- Holds the left edges of five 19-inch front panels in a pump cart.
- Datum: the deck, and the front face of the left post. The posts are 50.8 mm deep and 510.15 apart; 713.6 mm above the deck a cross tube closes the bay.
- The panels are 1.9 mm thick, with front faces 16 mm behind the datum. Between the rails an opening of 450 mm must stay free, and the screw rows are 465 apart (IEC 60297).
- M4 × 8 panel screws sit 16.5, 191.5, 366.5, 421.0, 522.6, 576.7, 599.1, 675.3 and 697.6 mm above the deck. They are driven from the front, with no access behind.
- The electrical units rest on runners of their own. The heaviest load on the screws is a blank panel: 48.2 × 38.2 × 0.19 cm × 7.85 g/cm³ = 2.7 kg, shared by two rails.
- Indoor use; 100 a year.

Nobody can hold a nut behind the panels, so the rail itself must carry the threads. That sets its thickness: 4.76 mm gives M4 nearly seven turns. The load of about 13 N would need far less.

The rail is an angle, 713.6 mm long, which fills the bay from deck to cross tube.

- **Front leg, 30.1 mm:** it reaches from the post to the edge of the 450 mm opening. The holes lie 22.6 mm from the post, in line with the 465 mm pattern, and leave 5.5 mm of metal to the free edge.
- **Side leg, 25.5 mm:** it lies flat on the post for welding. The rail's face stands 17.9 mm behind the post's front, so a 1.9 mm panel ends up 16 mm back. The leg then ends well within the post's depth.

S235 sheet is cut by laser and folded once. The nine holes are tapped in a jig, which keeps their pitch, and are masked when the frame is powder coated.

The model, in OpenSCAD:

```openscad
// Left rack rail. z = 0 is the deck, x = 0 the side of the post that it is welded to,
// and y = 0 the rail's front face, 17.9 behind the post's front; y runs to the rear.

$fn = 96;

T15 = 1.52;
T30 = 3.04;
T48 = 4.76;
CASTOR_H = 81;
UNDER = CASTOR_H + T48;  // underside of the cart's frame, above the floor
CART_W = 580;
CART_TOP = 896;
DECK_RAIL_H = 57.15;
DECK_H = DECK_RAIL_H + T30;
DECK_Z = UNDER + DECK_H;
CART_POST_W = 34.925;
CART_TOP_H = CART_POST_W + T15;
CART_POST_H = CART_TOP - CART_TOP_H - DECK_Z;
RACK_BAY = [CART_W - 2 * CART_POST_W, CART_POST_H];
RACK_HOLES = 465;
RACK_U = 44.45;
RACK_OPENING = 450;
FILLER_H = 32;
GAUGE_H = 2 * RACK_U;
DRIVE_H = 4 * RACK_U;
BLANK_H = CART_POST_H - 2 * FILLER_H - GAUGE_H - DRIVE_H;
RACK_STACK = [
    [BLANK_H, [-175, 0, 175]],
    [DRIVE_H, [-50.8, 50.8]],
    [FILLER_H, [0]],
    [GAUGE_H, [-38.1, 38.1]],
    [FILLER_H, [0]]
];  // height, screw rows

function stack_z(k) = k == 0 ? DECK_Z : stack_z(k - 1) + RACK_STACK[k - 1][0];
RACK_Z = [for (k = [0:4]) stack_z(k) + RACK_STACK[k][0] / 2];

RAIL_D = 25.5;
RAIL_W = (RACK_BAY[0] - RACK_OPENING) / 2;
eps = 0.01;

module bore(d, z0, z1) {
    translate([0, 0, z0 - eps])
        cylinder(d = d, h = z1 - z0 + 2 * eps);
}

// Quarter turn about the centre of the bend, from angle a0 to a1.
function bend(r, a0, a1, t) =
    let (n = $fn / 4)
    [for (i = [0:n])
        let (a = a0 + (a1 - a0) * i / n)
        [2 * t + r * cos(a), 2 * t + r * sin(a)]];

// Bent sheet: an angle with its outer faces on the x and y axes.
module folded(w, d, t, h) {
    linear_extrude(height = h)
        polygon(concat(
            [[0, d]],
            bend(2 * t, 180, 270, t),
            [[w, 0], [w, t]],
            bend(t, 270, 180, t),
            [[t, d]]
        ));
}

difference() {
    folded(RAIL_W, RAIL_D, T48, CART_POST_H);
    for (k = [0:4], row = RACK_STACK[k][1])
        translate([(RACK_BAY[0] - RACK_HOLES) / 2, 0, RACK_Z[k] + row - DECK_Z])
            rotate([90, 0, 0])
                bore(4, -T48, 0);
}
```
